- Removable core on which a hand winder builds a ball of yarn, 100 mm across and about 70 mm long. The ball is then pulled straight off, with up to 50 N.
- Datum: the floor of the platter's socket.
- Socket: 40.6 mm bore, 10.5 mm deep. Two opposite slots, 10 mm wide, reach a radius of 22.6 mm and lead to windows 2.25 mm high. The bobbin turns 45° in them.
- Catch posts stand in the windows, 35° round from the slots, with inner faces at a radius of 21.65 mm. The bobbin must click past them by hand, both ways, for years.
- A screw and washer, 9 mm wide, stand 3.5 mm above the floor.
- The yarn's starting end must be held at the top.
- Knock at the top: 20 N.
- 100,000 a year.

The ball has to slide off, so the tube tapers 0.6° a side, from 39.8 mm at the foot to 37.9 mm at the top. The same taper frees it from the mould's long core. It stands 90 mm tall, which leaves 79.5 mm above the socket for a 70 mm ball.

Two tabs at the foot reach a radius of 22 mm, 0.35 mm more than the catch posts allow. The tube is open below and has a 1.6 mm wall, so it can go oval and let them pass. Both ends of each tab are ramped at 30°, for locking and unlocking. PP stands this flexing again and again.

A dished top closes the tube and stiffens the end where knocks land. Two slits across its rim narrow from 1.4 to 1 mm over a depth of 3.5 mm, so that yarn pressed down wedges in them. The hollow foot clears the screw.

The model, in FreeCAD:

```python
"""Bobbin, foot down. The socket's floor, the brief's datum, lies at z = SOCKET_Z, 19.5 mm below the origin."""

from math import atan, cos, radians, sin, tan
import FreeCAD as App
import Part
from FreeCAD import Vector

DRAFT = 0.6
SOCKET_Z = -19.5
SLOT_R = 22.6
LUG_W = 8.5
LUG_R = 22
LUG_H = 2
LUG_CREST = 5
LUG_LEAD = 30
BOBBIN_R, BOBBIN_TOP, BOBBIN_WALL, DISH_H, SLIT_W, SLIT_H = 19.9, 70.5, 1.6, 7, 1, 3.5
BOBBIN_TOP_R = BOBBIN_R - (BOBBIN_TOP - SOCKET_Z) * tan(radians(DRAFT))


def prism(points, direction):
    """A closed polygon, extruded."""
    return Part.Face(Part.makePolygon(points + points[:1])).extrude(direction)


def slits():
    """The two slits in the bobbin's rim that hold the yarn's tail."""
    top = (SLIT_W + 0.4) / 2
    bottom = top - SLIT_H / tan(radians(87))
    return prism(
        [
            Vector(-BOBBIN_R, -top, BOBBIN_TOP),
            Vector(-BOBBIN_R, -bottom, BOBBIN_TOP - SLIT_H),
            Vector(-BOBBIN_R, bottom, BOBBIN_TOP - SLIT_H),
            Vector(-BOBBIN_R, top, BOBBIN_TOP),
        ],
        Vector(2 * BOBBIN_R, 0, 0),
    )


def arc_middle(r, z0, z1):
    """The middle of an arc that leaves the axis level at z0 and ends at (r, z1)."""
    angle = atan((z1 - z0) / r)
    radius = r / sin(2 * angle)
    return Vector(radius * sin(angle), 0, z0 + radius * (1 - cos(angle)))


bore_r, dish, lead = BOBBIN_TOP_R - BOBBIN_WALL, BOBBIN_TOP - DISH_H, tan(radians(LUG_LEAD))
point = LUG_R + LUG_CREST / 2 * lead - 0.15

under_rim = Vector(bore_r, 0, BOBBIN_TOP - 2.2)
foot_in = Vector(BOBBIN_R - BOBBIN_WALL, 0, SOCKET_Z)
foot_out = Vector(BOBBIN_R, 0, SOCKET_Z)
rim_out = Vector(BOBBIN_TOP_R, 0, BOBBIN_TOP)
rim_in = Vector(bore_r, 0, BOBBIN_TOP)
dish_top = Vector(0, 0, dish)
dish_under = Vector(0, 0, dish - BOBBIN_WALL)

profile = Part.Wire([
    Part.LineSegment(under_rim, foot_in).toShape(),
    Part.LineSegment(foot_in, foot_out).toShape(),
    Part.LineSegment(foot_out, rim_out).toShape(),
    Part.LineSegment(rim_out, rim_in).toShape(),
    Part.Arc(rim_in, arc_middle(bore_r, dish, BOBBIN_TOP), dish_top).toShape(),
    Part.LineSegment(dish_top, dish_under).toShape(),
    Part.Arc(
        dish_under,
        arc_middle(bore_r, dish - BOBBIN_WALL, BOBBIN_TOP - 2.2),
        under_rim,
    ).toShape(),
])
bobbin = Part.Face(profile).revolve(Vector(0, 0, 0), Vector(0, 0, 1), 360)
rim = max(bobbin.Faces, key=lambda face: face.CenterOfMass.z)
bobbin = bobbin.makeFillet(0.7, rim.Edges).cut(slits())

# bayonet tabs, ramped at both ends for the catches
base = Vector(0, 0, SOCKET_Z)
lugs = (
    Part.makeCylinder(LUG_R, LUG_H, base)
    .cut(Part.makeCylinder(BOBBIN_R - 1, LUG_H, base))
    .common(Part.makeBox(2 * SLOT_R, LUG_W, LUG_H, Vector(-SLOT_R, -LUG_W / 2, SOCKET_Z)))
    .common(prism(
        [
            Vector(point, 0, SOCKET_Z),
            Vector(0, point / lead, SOCKET_Z),
            Vector(-point, 0, SOCKET_Z),
            Vector(0, -point / lead, SOCKET_Z),
        ],
        Vector(0, 0, LUG_H),
    ))
)

result = bobbin.fuse(lugs).removeSplitter()
Part.show(result)
```
